Design the removable front cover for the lower palm of a powered prosthetic hand, 30 a year. It closes over a circuit board whose plugs stand 3.5 mm forward of the cover's joint face and whose leads bend over at about 6.5 mm, and continues the palm's outline, which bulges about 9 mm forward of that face. Positions (across, along) are in mm from the thumb's swivel axis, which leans 12° toward the little finger; along counts upward from the point on it 87 mm above the wrist's lower face. Five 5.6 mm posts with M2 threads stand at (-41, 13.3), (-21, 13.3), (-50.3, -16.3), (-16.5, -33.5) and (-4.5, -33.5), ending about 4 mm under the outline. The seam to another cover is centred at 19.3 along. The thumb needs everything clear from -9.5 across to the thumb-side edge, and from -20.5 along upward. Right under that room lies a ledge of the palm, 4 mm thick, from -11.5 across to the thumb-side edge; it stands 6.6 mm forward of the joint face. Three 5 mm cable grommets at -42, -33 and -24 across must be held at the heel, and a status lamp at (-16, 0) must show. The back of a cable clamp, 22.4 mm wide and 4 mm high, is centred at (-33, -44) and stands 2.65 mm forward of the joint face. A thing held in the fist presses on the cover with about 40 N; sweat and grit reach it.

The cover is a doubly curved shell with bosses inside, and 30 a year do not pay for a mould, so it is sintered in PA12 with a 2 mm wall. A hollow for the cable clamp thins that to about 1.3 mm, in a strip under 5 mm high.

Each screw head sits in a 4.8 mm counterbore about 2 mm under the skin, on 2 mm of boss. Each boss ends in a rim 0.6 mm deep and 6.2 mm wide inside, which goes over its 5.6 mm post and helps to find it when the cover is put on.

Beside the thumb's room the shell turns inward as a wall, which helps to keep grit from the board; under the room the palm's ledge does this, in a slot with 0.3 mm of play. In front of the ledge a lip that followed the palm's outline to its end would run out to nothing at about -1.3 across, and so thin an edge crumbles. The lip therefore ends at -3.5 across, where it is still 0.8 mm thick. The upper edge stops 0.15 mm short of the seam's middle, half of a 0.3 mm gap.

At the heel, 4.7 mm hollows squeeze the 5 mm grommets when the screws are tightened. A 1.5 mm hole shows the lamp; there is a second one near the little-finger edge. Both holes and the 0.3 mm seam lie over the board, and sweat gets in wherever they are open. Both holes are therefore filled flush with clear epoxy, through which the lamp still shows. The seam stays open and still lets sweat in, so before the hand is worn the board needs a moisture-proof coating on both faces, about 0.05 mm of acrylic with the sockets masked, and silicone grease in the sockets when the plugs go in. The board's designer is asked for both.

The model, in build123d:

```python
"""Lower cover, drawn where it sits in the hand: z up from the wrist, the palm's front toward -y, the joint face at y = -8.
In LOWER, x is the brief's across and z its along."""

import functools
import math
from build123d import *

Y = Vector(0, 1, 0)
Z = Vector(0, 0, 1)
ADD, CUT, KEEP = Mode.ADD, Mode.SUBTRACT, Mode.INTERSECT
ON = (Align.CENTER, Align.CENTER, Align.MIN)
FAR = 200  # past every piece
FINGER_PITCH, LITTLE_X = 17, -31.5
FINGERS = {
    "little": (136, 28, 21), "ring": (139.5, 32, 24), "middle": (144, 32, 26), "index": (142, 30, 24.5)}
THUMB_OPEN = -23
FIT = 0.3
TENDON_R = 6
FORK_FRONT = -8
LINER_WAY = 2.5
LINER_SOCKET = (2.05, 3)
LINER_SLANT, LINER_SHORT, LINER_STRAIGHT = 35, 6.5, 5  # a liner points at its drum's rim, ends so far short of it, and is straight so far
PALM = [
    (22, -17, 22, 7, 4, 1, 2, 7, 3, 3),
    (24, -22, 26, 11, 9.5, 5, 6.5, 13, 4, 3),
    (28, -26, 28.2, 14.5, 14.5, 9.5, 11, 16.5, 5, 3.5),
    (33, -28.2, 28.6, 16.5, 16, 12, 15, 17.8, 5.5, 4),
    (39, -28.6, 28.7, 17.8, 14.5, 13.5, 17, 18, 5.5, 5),
    (45, -28.7, 28.7, 18.3, 14.2, 16.5, 17, 18, 5.5, 5.5),
    (51, -28.9, 28.9, 18.5, 14.6, 17, 17, 18, 5, 5.5),
    (57, -31.8, 30.4, 18.5, 15.2, 17, 17, 18, 4.5, 5.2),
    (63, -34.8, 31, 18.5, 16, 17, 17, 17.5, 4, 5),
    (75, -38, 31, 18.5, 16.5, 17, 17, 17, 4, 4.6),
    (90, -41, 30.5, 18.5, 16.5, 17, 17, 17, 4, 4.4),
    (102, -41.5, 30, 18.3, 15.5, 16.7, 17, 17, 4.6, 4.4),
    (112, -41.2, 29.5, 17.6, 13.5, 15.2, 16.2, 16.3, 5.5, 4.4),
    (123, -40.5, 28.5, 16, 10.6, 12.2, 13.4, 13.2, 7, 4.8),
    (132, -40.1, 28.2, 14.4, 9.6, 10, 10.2, 10.2, 8, 5),
    (143, -40, 28.1, 11.5, 9, 9, 9, 9, 8, 5)]
PALM_LEVELS = [22, 22.8, 24.2, 26.2, 29, 32.4, 36, 40, 44, 48, 52, 56, 60, 65, 71, 78, 86, 94, 101, 108, 114, 120, 126, 132, 138, 143]
WIDEST_Y, WALL = 3, 2
FRONT_SEAM, BACK_SEAM = FORK_FRONT, 10
COVER_TOP = [(-45, 123), (-26, 126.8), (-8.5, 131.6), (0, 132.2), (35, 131.4)]
LEAN = 12
LOWER = Pos(21, 0, 87) * Rot(0, -LEAN, 0)
SEAM_W = 19.3
SEAM_GAP = 0.3
BLOCK_W = 28
PLATE = (-2, 0)  # the middle plate, between board and drives
NOTCH_U, NOTCH_W, LEDGE = -9.5, (-20.5, 22), 4
LUG, LUG_CORNER, LUG_EDGE = [(-11.5, 0), (-11.5, -14.6), (7, -14.6), (4.5, 0)], 3, 1.2
LIP_END = -3.5  # the lip in front of the ledge ends here, still 0.8 thick; further across it would thin to nothing
UPPER_SCREWS = [(-40, 30), (-4.5, 30)]
LOWER_SCREWS = [(-41, 13.3), (-21, 13.3), (-50.3, -16.3), (-16.5, -33.5), (-4.5, -33.5)]
PINHOLES, PINHOLE_D = [(-16, 0), (-50, 9.5)], 1.5  # the first is over the status lamp; both are filled with clear epoxy
M2_CLEAR = 2.4
M2_HEAD = 4.8
M2_SINK = 2
M2_GRIP = 2
SWIVEL_SCREW, SWIVEL_SCREW_GRIP = UPPER_SCREWS[1], 5  # a screw of the upper cover, with a longer boss; not in this one
POST_D = 5.6
BOSS_D = 7.4
SWIVEL_Y = -10.5
SWIVEL_POSE = 60
THUMB_PIVOT = (18, 7.3)
SLEEVE_D = 4
SLEEVE_L = 8.5
SLEEVE_FLANGE = (5.5, 0.8)
SLEEVE_FLOOR = 1  # the thumb's liner stands on it
SLEEVE_TAB = (-6, 3.5)  # of the ledge that holds the sleeve
DRIVE_PITCH, FIRST_DRIVE_U, DRIVE_Y = 10.5, -48.5, 7
DRIVE_ORDER = ("little", "ring", "thumb", "middle", "index")  # each finger's drive lies under its fork, and the thumb's a wide loop from its swivel
PULL_AT = (4.2, 2.6)
BOARD_T, BOARD_Y = 1.2, -4
CLAMP_W = -44
CLAMP_BACK = (22.4, 4, 4.6)
CLAMP_SCREWS = (-46.7, -19.3)
CLAMP_BITE = 0.6
GROMMET_W = -50
GROMMET_D = 5
GROMMET_L = 7
GROMMET_SQUEEZE = 0.3
SH_DEEP = 2.9
LEAD_U = (-42, -33, -24)
LEAD_Y = BOARD_Y - BOARD_T - SH_DEEP / 2


def slab(x, y, z, mode=ADD):
    """A box between two x, two y and two z."""
    with Locations((min(x), min(y), min(z))):
        return Box(max(x) - min(x), max(y) - min(y), max(z) - min(z), align=(Align.MIN,) * 3, mode=mode)


def rod(d, at, way, length, mode=ADD):
    """A cylinder that starts at a point."""
    with Locations(facing(at, way)):
        return Cylinder(d / 2, length, align=ON, mode=mode)


def facing(at, way):
    """A place whose z points that way."""
    return Location(Plane(Vector(at), z_dir=Vector(way)))


def both(size):
    return -size / 2, size / 2


def spot(place, *at):
    return (place * Pos(*at)).position


def heading(place, way=Z):
    return (place * Pos(way)).position - place.position


def smooth(xs, ys, x):
    """The value at x on a curve through the given ones that never overshoots them."""
    x = min(max(x, xs[0]), xs[-1])
    rates = [(ys[k + 1] - ys[k]) / (xs[k + 1] - xs[k]) for k in range(len(xs) - 1)]
    slopes = [rates[0], *(2 * p * q / (p + q) if p * q > 0 else 0 for p, q in zip(rates, rates[1:])), rates[-1]]
    k = max(i for i in range(len(rates)) if xs[i] <= x)
    h = xs[k + 1] - xs[k]
    t = (x - xs[k]) / h
    return (1 - t) ** 2 * ((1 + 2 * t) * ys[k] + t * h * slopes[k]) + t * t * ((3 - 2 * t) * ys[k + 1] + (t - 1) * h * slopes[k + 1])


def tube(path, outside, inside=0):
    with BuildPart() as solid:
        with BuildSketch(Plane(path @ 0, z_dir=path % 0)):
            Circle(outside / 2)
            if inside:
                Circle(inside / 2, mode=CUT)
        sweep(path=path, is_frenet=True)
    return solid.part


DIGITS = [*FINGERS, "thumb"]
SWIVEL = LOWER * Pos(0, SWIVEL_Y, 0)
THUMB_BASE = SWIVEL * Rot(0, 0, -90 - SWIVEL_POSE)  # its +y points along the thumb
THUMB_FORK = Pos(0, *THUMB_PIVOT) * Rot(THUMB_OPEN - 90, 0, 0)
FORK = {name: Pos(LITTLE_X + k * FINGER_PITCH, 0, sizes[0]) for k, (name, sizes) in enumerate(FINGERS.items())}
FORK["thumb"] = THUMB_BASE * THUMB_FORK
STATIONS = [k * DRIVE_PITCH for k in range(len(DIGITS))]
PACK = LOWER * Pos(FIRST_DRIVE_U, DRIVE_Y, 0)
DRIVE = {d: PACK * Pos(x, 0, 0) for d, x in zip(DRIVE_ORDER, STATIONS)}


def palm_row(z, wall=0):
    """The sizes of the palm's section at a height, or of the room inside a wall."""
    row = lambda h: [smooth([r[0] for r in PALM], [r[k] for r in PALM], h) for k in range(1, len(PALM[0]))]
    sizes, under, over = row(z), row(z - wall - 0.01), row(z + 0.01)
    inset = [wall * min(math.hypot(1, (b - a) / (wall + 0.02)), 2.2) for a, b in zip(under, over)]
    return [sizes[0] + inset[0], *(v - i for v, i in zip(sizes[1:7], inset[1:7])), *sizes[7:]]


def front_depth(row, across):
    return smooth([-1, -0.7, -0.25, 0.25, 0.7, 1], [row[3], *row[3:7], row[6]], across) + WIDEST_Y


def skin_y(x, z, side):
    """Where the skin lies in front (-1) or behind (1)."""
    row = palm_row(z)
    across = (2 * x - row[0] - row[1]) / (row[1] - row[0])
    depth, full = (row[2] - WIDEST_Y, row[8]) if side > 0 else (front_depth(row, across), row[7])
    return WIDEST_Y + side * depth * max(1 - abs(across) ** full, 0) ** (1 / full)


def palm_section(z, wall):
    row, halves, count = palm_row(z, wall), [], 24
    for side, full in ((-1, row[7]), (1, row[8])):
        points = []
        for k in range(count + 1):
            c, s = side * math.cos(math.pi * k / count), math.sin(math.pi * k / count)
            reach = (abs(c) ** full + abs(s) ** full) ** (-1 / full)
            depth = row[2] - WIDEST_Y if side > 0 else front_depth(row, c * reach)
            points.append(Vector((row[0] + row[1] + (row[1] - row[0]) * c * reach) / 2, WIDEST_Y + side * depth * s * reach, z))
        step = (points[1] - points[0]).length
        halves.append(Edge.make_spline(points, [Y * side * step, Y * -side * step], parameters=list(range(count + 1)), scale=False))
    return Wire(halves)


@functools.cache
def palm_skin(wall=0):
    """The whole palm as one solid, or the room inside a wall."""
    foot = PALM_LEVELS[0] + wall
    levels = [z + wall * max(1 - (z - PALM_LEVELS[0]) / 20, 0) for z in PALM_LEVELS[1:]]
    return Solid.make_loft([palm_section(z, wall) for z in [foot, *levels]])


def screw_seat(u, w, side=-1):
    """The y at which a cover's screw bears."""
    at = spot(LOWER, u, 0, w)
    if side > 0:
        return BACK_SEAM + M2_GRIP
    return round(2 * (skin_y(at.X, at.Z, side) + M2_SINK)) / 2


def post_top(u, w):
    """The y at which a front cover's boss stands on its post."""
    return screw_seat(u, w) + (SWIVEL_SCREW_GRIP if (u, w) == SWIVEL_SCREW else M2_GRIP)


def notch(grow=0, mode=ADD):
    """The room of the thumb's base."""
    with Locations(LOWER):
        slab((NOTCH_U - grow, FAR), (-FAR, PLATE[0]), (NOTCH_W[0] - grow, NOTCH_W[1] + grow), mode)


@functools.cache
def thumb_lug(grow=0):
    with BuildPart() as lug:
        with BuildSketch(Plane(LOWER).offset(NOTCH_W[0] + grow)) as outline:
            Polygon(*LUG, align=None)
            fillet(outline.vertices().sort_by(Axis.X)[-1], LUG_CORNER)
            if grow:
                offset(amount=grow)
        extrude(amount=-LEDGE - 2 * grow)
        if not grow:
            rims = lug.edges().filter_by(lambda e: abs((e % 0.5).dot(heading(LOWER))) < 0.5)
            fillet(rims.filter_by(lambda e: e.center().Y < -1 and spot(LOWER.inverse(), *e.center()).X > NOTCH_U), LUG_EDGE)
    return lug.part


def liner_bend(digit):
    """The bend that a liner makes above the bearing bar: a loop to the thumb's swivel, or two tangent arcs to a finger's fork."""
    start = spot(DRIVE[digit], *PULL_AT, BLOCK_W)
    up = heading(LOWER)
    if digit == "thumb":
        return [Edge.make_tangent_arc(start, up, spot(SWIVEL, 0, 0, BLOCK_W))]
    place = fork_way(FORK[digit], -LINER_SHORT - LINER_STRAIGHT)
    end, way = place.position, heading(place)
    chord, along, spread = end - start, (end - start).dot(up + way), 2 * (1 - up.dot(way))
    reach = (math.sqrt(along**2 + spread * chord.length**2) - along) / spread
    first = Edge.make_tangent_arc(start, up, (start + end + (up - way) * reach) / 2)
    return [first, Edge.make_tangent_arc(first @ 1, first % 1, end)]


def fork_way(fork, along):
    """A place on the tendon's slanted way through a fork, measured from where it meets the drum."""
    return fork * Rot(LINER_SLANT, 0, 0) * Pos(0, -TENDON_R, along)


@functools.cache
def liner_path(digit):
    bend = liner_bend(digit)
    start = spot(DRIVE[digit], *PULL_AT, BLOCK_W - LINER_SOCKET[1])
    end = spot(SWIVEL, 0, 0, NOTCH_W[1] + LEDGE - SLEEVE_L + SLEEVE_FLOOR) if digit == "thumb" else fork_way(FORK[digit], -LINER_SHORT).position
    return Wire([Edge.make_line(start, bend[0] @ 0), *bend, Edge.make_line(bend[-1] @ 1, end)])


screws = LOWER_SCREWS
w = (-FAR, SEAM_W - SEAM_GAP / 2)

with BuildPart() as bosses:
    with Locations(LOWER):
        for u, at in screws:
            rod(BOSS_D + 0.6, (u, screw_seat(u, at) + M2_GRIP + 0.6, at), -Y, FAR)
            rod(POST_D, (u, post_top(u, at), at), -Y, FAR)
        slab((NOTCH_U - WALL, FAR), (-FAR, 0), (NOTCH_W[0] - WALL, NOTCH_W[1] + WALL))
with BuildPart() as stock:
    with BuildSketch(Plane.XZ.offset(-FRONT_SEAM)):
        Polygon((COVER_TOP[0][0], 0), (COVER_TOP[-1][0], 0), *COVER_TOP[::-1], align=None)
    extrude(amount=FAR)
    with Locations(LOWER):
        slab((-FAR, FAR), (-FAR, 0), w, KEEP)
        for u, at in screws:
            rod(M2_HEAD, (u, screw_seat(u, at), at), -Y, FAR, CUT)
            rod(M2_CLEAR, (u, 0, at), -Y, FAR, CUT)
            rod(POST_D + 2 * FIT, (u, post_top(u, at), at), Y, FAR, CUT)
        for u in LEAD_U:
            rod(GROMMET_D - GROMMET_SQUEEZE, (u, LEAD_Y, GROMMET_W), -Z, 2 * GROMMET_L, CUT)
        slab([sum(CLAMP_SCREWS) / 2 + v for v in both(CLAMP_BACK[0] + 2 * FIT)], (LEAD_Y + CLAMP_BITE - CLAMP_BACK[2] - FIT, 0), [CLAMP_W + v for v in both(CLAMP_BACK[1] + 2 * FIT)], CUT)
        for u, at in PINHOLES:
            rod(PINHOLE_D, (u, 0, at), -Y, FAR, CUT)
        slab((LIP_END, FAR), (-FAR, 0), (NOTCH_W[0] - LEDGE - FIT, 0), CUT)  # the lip's thin end
    notch(mode=CUT)
    add(thumb_lug(FIT), mode=CUT)
    add(tube(liner_path("thumb"), LINER_WAY), mode=CUT)
    with Locations(SWIVEL):
        slab(both(SLEEVE_D + 3.6), (-SLEEVE_D / 2 - 1.8, FAR), (NOTCH_W[1] - 1, NOTCH_W[1] + LEDGE + SLEEVE_FLANGE[1] + FIT), CUT)
        slab((SLEEVE_TAB[0] - FIT, 0), (-FIT, FAR), (NOTCH_W[1] - 1, NOTCH_W[1] + LEDGE + FIT), CUT)
with BuildPart() as shell:
    add(palm_skin())
    add(stock.part, mode=KEEP)
    add(palm_skin(WALL).cut(bosses.part), mode=CUT)

result = shell.part
```
